Two bellows cover a 25 mm ball screw in a cleanroom lift. Design the collar that holds each bellows end; one design must serve all four places, 80 a year.

- The screw turns freely through it.
- The bellows' cuff has a 68 mm bore and is 1 mm thick. A 7 mm wide ear clip holds it.
- Each collar also carries an end stop on the screw's axis, on the side away from its mounting face. This is either a polyurethane ring, 35 mm outside and 28 inside, or a 35 mm aluminium tube whose foot can be turned to suit. The stop presses with up to 1,100 N.
- Three collars sit on flat aluminium, round openings on the screw's axis: two are 40 mm across, one 34 mm. The fourth sits on the ball nut's flange, which has 6.6 mm holes on a 51 mm circle at 0, 45, 135, 180, 225 and 315°. Cap screws with heads 10 mm across and 6 mm high fill the four diagonal holes.

The nut's flange decides the hole pattern. Its two free holes, at 0 and 180°, take M4 screws in 8 mm counterbores. Four 10.5 mm holes clear the heads in the other positions. The same pattern works on the flat faces, so one part does for all.

It is turned from 6061 bar, then drilled on the mill, and anodised black. The outside is 68 mm to fit the cuff, with a groove 64 mm across and 9 mm wide. That takes the 7 mm clip and the fabric folded in at both sides.

The bore is 28 mm, 1.5 mm clear of the screw all round. A 34.5 mm seat, 8 mm deep, grips the ring or the tube. Its floor is 6 mm thick and takes the ring's 1,100 N on 319 mm², or 3.4 MPa. Over a 40 mm opening the load also bends the collar, with a lever of under 5 mm: 1,100 × 5 / 2π is 875 N mm. Cut through a 10.5 mm hole, the collar keeps 7.5 mm of width; counted as only 6 mm thick throughout, that has a modulus of 45 mm³. The stress is about 19 MPa, and 6061-T6 yields at 240. Seat and floor make the height 14 mm.

The model, in build123d:

```python
"""Bellows collar."""

import math
from dataclasses import dataclass, replace
from build123d import *

FLOOR_T = 20
FOOT_T = 20
DECK = FLOOR_T + FOOT_T
MAST_H = 1798
MAST_TOP = DECK + MAST_H
HEAD_T = 25
HEAD_Z = MAST_TOP + HEAD_T
SCREW_Y = 37
NUT_FLANGE_T = 10
NUT_PCD = 51
HOUSING_H = 235
SHELF_Z = DECK + HOUSING_H
COLLAR_D = 68
COLLAR_H = 14
COLLAR_BORE = 28
COLLAR_GROOVE = 64
COLLAR_LIP = 2.5
COLLAR_SEAT = (34.5, 8)
BRACKET_Z = 647
BRACKET_H = 60
LEAD_IN = 0.5
CLEAR = {3: 3.4, 4: 4.5, 5: 5.5, 6: 6.6, 8: 9, 10: 11}
COUNTERBORE = {3: 6.5, 4: 8, 5: 9.5, 6: 11, 8: 14, 10: 18}
CAP = "ISO4762"
SUNK = "ISO10642"
UP = (0, 0, 1)
DOWN = (0, 0, -1)
RIGHT = (1, 0, 0)
LEFT = (-1, 0, 0)
CUT = Mode.SUBTRACT


def sin(degrees):
    return math.sin(math.radians(degrees))


def cos(degrees):
    return math.cos(math.radians(degrees))


def at(x=0, y=0, z=0, way=UP):
    """A place whose z axis points the given way."""
    return Location(Plane((x, y, z), x_dir=(0, 1, 0) if way in (RIGHT, LEFT) else (1, 0, 0), z_dir=way))


def ring(pcd, angles, z, way=UP):
    return [at(pcd / 2 * cos(a), pcd / 2 * sin(a), z, way) for a in angles]


def on(frame, places):
    return [frame * place for place in places]


HOME = Location()
LOWER_BELLOWS_Z, UPPER_BELLOWS_Z = (SHELF_Z, BRACKET_Z - NUT_FLANGE_T), (BRACKET_Z + BRACKET_H, HEAD_Z)
COLLARS = [at(0, SCREW_Y, z, way) for ends in (LOWER_BELLOWS_Z, UPPER_BELLOWS_Z) for z, way in zip(ends, (UP, DOWN))]


@dataclass
class Screws:
    """A set of like screws. Each place is under a head; grip is the length from there to the tapped piece."""
    name: str
    head: str
    d: int
    length: float
    grip: float
    places: list
    sunk: float = 0

    def some(self, start, stop):
        return replace(self, places=self.places[start:stop])


COLLAR_SCREWS = Screws("Collar screw", CAP, 4, 16, 9, [place for k in (0, 2, 3) for place in on(COLLARS[k], ring(NUT_PCD, (0, 180), 9))], COLLAR_H - 9)
NUT_HOLES = (45, 135, 225, 315)


def rod(d, low, high, *places, mode=Mode.ADD):
    """A cylinder from low to high along z, or along the z axis of each place."""
    with Locations(*on_each(places, at(z=(low + high) / 2))):
        Cylinder(d / 2, abs(high - low), mode=mode)


def on_each(places, offset):
    return [place * offset for place in places or [HOME]]


def bore(d, low, high, *places):
    rod(d, low, high, *places, mode=CUT)


def turned(*outline):
    """A solid of revolution about z from points (radius, z)."""
    with BuildPart() as part:
        with BuildSketch(Plane.XZ):
            Polygon(*outline, align=None)
        revolve(axis=Axis.Z)
    return part.part


def cut(tool, places, origin=HOME):
    with Locations(*on(origin.inverse(), places)):
        add(tool, mode=CUT)


def clear(screws, origin=HOME, series=CLEAR):
    """Clearance holes, with their countersinks or counterbores, in the piece that stands at origin."""
    r = series[screws.d] / 2
    if screws.head == SUNK:
        head = [(0, 0), (1.12 * screws.d, 0), (r, r - 1.12 * screws.d)]
    elif screws.sunk:
        head = [(0, screws.sunk + 1), (COUNTERBORE[screws.d] / 2, screws.sunk + 1), (COUNTERBORE[screws.d] / 2, 0), (r, 0)]
    else:
        head = [(0, 0), (r, 0)]
    cut(turned(*head, (r, -screws.grip), (0, -screws.grip)), screws.places, origin)


def seat(d, depth, place=HOME, size=LEAD_IN):
    """A flat-bottomed seat with a lead-in, sunk from a place along its -z."""
    cut(turned((0, 0), (d / 2 + size, 0), (d / 2, -size), (d / 2, -depth), (0, -depth)), [place])


def lead_in(part, d, *heights, size=LEAD_IN):
    """Chamfers the round edges of that diameter at those heights on the z axis."""
    rims = part.edges().filter_by(GeomType.CIRCLE).filter_by(lambda e: abs(e.radius - d / 2) < 1e-4)
    chamfer([e for e in rims if any((e.arc_center - Vector(0, 0, z)).length < 1e-4 for z in heights)], size)


with BuildPart() as part:
    rod(COLLAR_GROOVE, 0, COLLAR_H)  # the clip draws the cuff into this groove
    rod(COLLAR_D, 0, COLLAR_LIP, HOME, at(z=COLLAR_H - COLLAR_LIP))
    lead_in(part, COLLAR_D, 0, COLLAR_H)
    bore(COLLAR_BORE, 0, COLLAR_H)
    seat(*COLLAR_SEAT, at(z=COLLAR_H))  # for a stop tube or a buffer
    clear(COLLAR_SCREWS.some(0, 2), COLLARS[0])
    bore(10.5, 0, COLLAR_H, *ring(NUT_PCD, NUT_HOLES, 0))  # room for the heads of the ball nut's screws

result = part.part
```
